- Holds a thin wire tube in the middle of a robot joint's output flange, so that tube and output turn as one. An encoder at the tube's far end reads the angle, and a ball bearing beside it holds that end central.
- Datum: the flange's outer face, z = 0, positive into the joint.
- The flange has an Ø12 bore, an Ø27 recess 2 mm deep, and four M2 threads at radius 9.3, at 45° to the axes.
- Tube end: Ø8.005, from z = 3.2, with a shoulder at z = 7.5.
- A plastic wire bush enters from outside and reaches z = 3; its flange needs a face at z = −1.
- The next link seats on the flange's outer face. Its middle is open, at least Ø19 wide and 5 mm deep.
- Screw heads on the motor shaft sweep past from z = 8, at up to 4,000 rpm.
- Loads are small: 10 N along the tube, and the drag of four wires.
- Make 9,000 a year.

Any tilt here bends the tube against its far bearing and tips the encoder's ring, so the hub's bore, its Ø11.96 neck and the rim's inner face are turned in one clamping. The neck has 0.04 mm of play in the flange and only centres the tube: over 3.1 mm of straight bore it could tip by 0.7°. The rim's inner face, which the screws clamp to the recess floor, keeps the tube square.

One straight bore of Ø7.975 serves both neighbours. The tube goes in from the joint side with a 0.03 mm press, over 4.3 mm, and stops on its shoulder. The bush goes in from the other side.

The rim is Ø26 and 2 mm thick, and lies in the recess level with the face. Four countersunk holes keep the M2 heads flush, so the next link can seat flat. Only the hub's middle stands out, by 1 mm, with the bush's flange on it; both lie in the link's open middle. The neck ends at z = 7.5, 0.5 mm before the sweeping screw heads.

Loads are light, and 6061-T6 turns cleanly; the neck's 2 mm wall is enough for the press.

The part in CadQuery (millimetres):

```python
"""Small tube hub."""

import cadquery as cq

CLEARANCE = {2: 2.4, 2.5: 2.9, 3: 3.4, 4: 4.5, 6: 6.6}
COUNTERSINK = {2: 4.6, 2.5: 5.8}
PILOT_PLAY = 0.04
BEARING_PRESS = 0.01
PRESS = 0.03
LEAD = 0.4
tube_hub_d, tube_neck = 26, (12, 7.5)
journal_d = 8
TUBE_HUB = 2
HUB_BOSS = 1
hub_screw_r = tube_hub_d / 2 - 3.7
tube_seat_d = journal_d + BEARING_PRESS / 2
bush_seat_d = tube_seat_d - PRESS

r, neck, rim, top = bush_seat_d / 2, (tube_neck[0] - PILOT_PLAY) / 2, tube_hub_d / 2, tube_neck[1]
tube_hub_outline = [
    (r + 0.2, -HUB_BOSS), (neck - LEAD, -HUB_BOSS), (neck, 0), (rim, 0), (rim, TUBE_HUB), (neck, TUBE_HUB), (neck, top - LEAD),
    (neck - LEAD, top), (r + 0.2, top), (r, top - 0.2), (r, 0.2 - HUB_BOSS),
]

result = (
    cq.Workplane("XZ")
    .polyline(tube_hub_outline)
    .close()
    .revolve(360, (0, 0, 0), (0, 1, 0))
    .copyWorkplane(cq.Workplane("YX"))
    .polarArray(hub_screw_r, 45, 360, 4)
    .cskHole(CLEARANCE[2], COUNTERSINK[2], 90)
)
```
